On a spray gun, a hand-tightened aluminium retaining ring clamps the brass air cap, which must not be dragged round as the ring turns. Design the piece that goes between the two. It surrounds the cap's 31 mm spigot and lies on the cap's 33.4 mm flange; the retaining ring has a 33.9 mm bore round it and a lip, 31.4 mm inside, that presses on it, and there is axial room for up to 1.5 mm. With the jets blocked, 6 bar pushes the cap forward with 526 N. Overspray and thinners reach it, and 30,000 are needed a year.

The ring has to slide dry between brass and anodised aluminium and shrug off thinners, so it is acetal. At this volume it is injection-moulded.

It is 1 mm thick, 31.2 mm inside and 33.6 mm outside. That leaves 0.1 mm a side on the spigot and 0.15 mm a side in the bore, so it turns freely on both. The lip and flange overlap between 31.4 and 33.4 mm, an area of 102 mm². The 526 N therefore presses with 5.2 MPa, far below what acetal bears.

A moulded ring keeps a small stub where its gate is cut. The gate therefore sits on a flat cut 0.4 mm into the rim, which leaves 0.55 mm to the retaining ring's bore, so the stub cannot rub there.

The part in CadQuery (millimetres):

```python
"""Slip ring."""

import cadquery as cq

SLIP_T = 1
SLIP_OD, SLIP_ID, GATE_FLAT = 33.6, 31.2, 0.4  # a flat on its rim keeps the gate's vestige off the retaining ring

ring = cq.Workplane("XY").circle(SLIP_OD / 2).circle(SLIP_ID / 2).extrude(SLIP_T)
gate = (
    cq.Workplane("YZ", origin=(SLIP_OD / 2 - GATE_FLAT, 0, 0))
    .rect(2 * SLIP_OD, 4 * SLIP_T)
    .extrude(2 * GATE_FLAT)
)

result = ring.cut(gate)
```
